The white upper chest of a female show robot covers an aluminium frame from the bust up over the shoulders. Depth counts from the frame's front wall, height from the shoulder axis. The wall has M3 threads at x = ±61, 8 mm up, and x = ±66, 63 mm down. Side panels begin at x = ±118.1, and a back cover meets the shell 66 mm behind the wall, where the crown is 86 mm up.

The rib plate below has its top edge 119 mm down in the middle out to x = 37, rising to 91 mm down at x = 92 and level from there. At the middle its skin stands about 55 mm forward. The neck turns 73 mm behind the wall and sweeps a 35 mm radius, with a thin lead beside it. The panels carry a 0.8 mm groove 26 mm up that should run on across the front. Visitors will touch it, and it comes off for repairs. Five a year.

A double-curved shell at five a year is a printing job, since a mould would never pay. PETG is tough enough for hands and transport. The wall is 2.5 mm thick, and the curve does most of the stiffening.

The skin stands well forward of the frame, so four bosses run back to the front wall and carry a push straight into it. Each is 10 mm across with a 6.4 mm well, so a short M3 screw drops in from the front and bears on the last 3 mm. All four come out from outside, which makes removal quick.

The outline follows the neighbours: side edges at ±117.7 mm, the stepped lower edge, and the rear edge on the crown. At the sides that leaves 0.4 mm to each panel. Edges at ±118 mm would leave only 0.1 mm, and a print 236 mm wide can easily come out 0.3 mm over size and jam. An oval opening, 74 mm wide and 88 mm long, is shared with the back cover and clears the turning neck and its lead. The groove is 0.8 mm wide and as deep, so about 1.7 mm of wall remains behind it.

The model, in CadQuery:

```python
"""Chest shell. Its front faces -y and z points up; the frame's front wall lies at y = -58, the shoulder axis at z = 1198."""

import math
import cadquery as cq

CLEAR = {1.7: 1.9, 2: 2.2, 2.2: 2.6, 2.5: 2.7, 2.9: 3.4, 3: 3.4, 4: 4.5, 5: 5.5}
SHEET = 3
WALL = 2.5
ROOF_Z = 1246
FRAME_Y = 58
CHEST_SCREWS = [(x * s, z) for x, z in ((61, 1206), (66, 1135)) for s in (-1, 1)]
PANEL_X = 118
EDGE_X = 117.7  # the shell's side edges, 0.4 short of the side panels
TORSO = [(-89, 880), (-90, 940), (-96, 992), (-105, 1031), (-112, 1072), (-116, 1115), (-113, 1160), (-103, 1200), (-91, 1225), (-76, 1246), (-57, 1264),
         (-32, 1278), (0, 1284), (34, 1281), (58, 1266), (70, 1238), (74, 1195), (74, 1140), (74, 1070), (73, 980), (72, 880)]
TORSO_MIDDLE, CROWN_FRONT, CROWN_TOP, CROWN_BACK = (10, 1100), 0.26, 0.13, 0.08  # lost at the side panel
SEAM_Y = 8
NECK_OPENING = (37, 44)
CHEST_SEAM = [(37, 1079), (92, 1107), (EDGE_X, 1107)]
PANEL_SEAM_Z = 1224
SEAM = 0.8


def both_sides(points):
    """Points of the left half, then their mirror images in reverse."""
    return [*points, *[(-u, v) for u, v in reversed(points) if u]]


def stations(start, end, count):
    return [start + (end - start) * k / (count - 1) for k in range(count)]


def bosses(d, points, start, end):
    """Cylinders that run forward from y = start to y = end."""
    return cq.Workplane("XZ", origin=(0, start, 0)).pushPoints(points).circle(d / 2).extrude(start - end)


def torso_section(x, out):
    """The skin's outline (y, z) at x, standing out from it by out."""
    (y0, z0), loss = TORSO_MIDDLE, (x / PANEL_X) ** 2
    points = [cq.Vector(y0 + (y - y0) * (1 - loss * (CROWN_FRONT if y < y0 else CROWN_BACK)), z - max(z - z0, 0) * loss * CROWN_TOP) for y, z in TORSO]
    normals = [cq.Vector(-1, 0), *((b - a).normalized().cross(cq.Vector(0, 0, -1)) for a, b in zip(points, points[2:])), cq.Vector(1, 0)]
    return [p + n * (out * math.hypot(1, 0.5 * x / PANEL_X)) for p, n in zip(points, normals)]


def torso_wire(x, out):
    points = [cq.Vector(x, p.x, p.y) for p in torso_section(x, out)]
    run = [0.0]
    for a, b in zip(TORSO, TORSO[1:]):
        run.append(run[-1] + math.dist(a, b))
    return cq.Wire.assembleEdges([cq.Edge.makeSpline(points, parameters=run), cq.Edge.makeLine(points[-1], points[0])])


def torso_form(out=0):
    return cq.Workplane(obj=cq.Solid.makeLoft([torso_wire(x, out) for x in stations(-126, 126, 7)]))


def torso_shell(outline, back, front, screws):
    """The part of the skin inside an outline seen from the front, with hollow bosses that reach the frame's front wall."""
    inside = torso_form(-WALL).cut(bosses(10, screws, -FRAME_Y, front))
    return (
        cq.Workplane("XZ", origin=(0, back, 0))
        .polyline(outline)
        .close()
        .extrude(back - front)
        .intersect(torso_form())
        .cut(inside)
        .cut(bosses(6.4, screws, -(FRAME_Y + SHEET), front))
        .cut(bosses(CLEAR[3], screws, -(FRAME_Y - 1), front))
    )


def neck_opening():
    return cq.Workplane("XY", origin=(0, SEAM_Y, ROOF_Z)).ellipse(*NECK_OPENING).extrude(60)


def skin_seam(z, half, depth=SEAM):
    """A fine groove across the front."""
    return (
        cq.Workplane("XY", origin=(0, -85, z))
        .box(2 * half, 110, SEAM, centered=(True, True, False))
        .cut(torso_form(-depth))
    )


result = (
    torso_shell(both_sides([*CHEST_SEAM, (EDGE_X, 1300)]), SEAM_Y, -140, CHEST_SCREWS)
    .cut(skin_seam(PANEL_SEAM_Z, PANEL_X + 1))
    .cut(neck_opening())
)
```
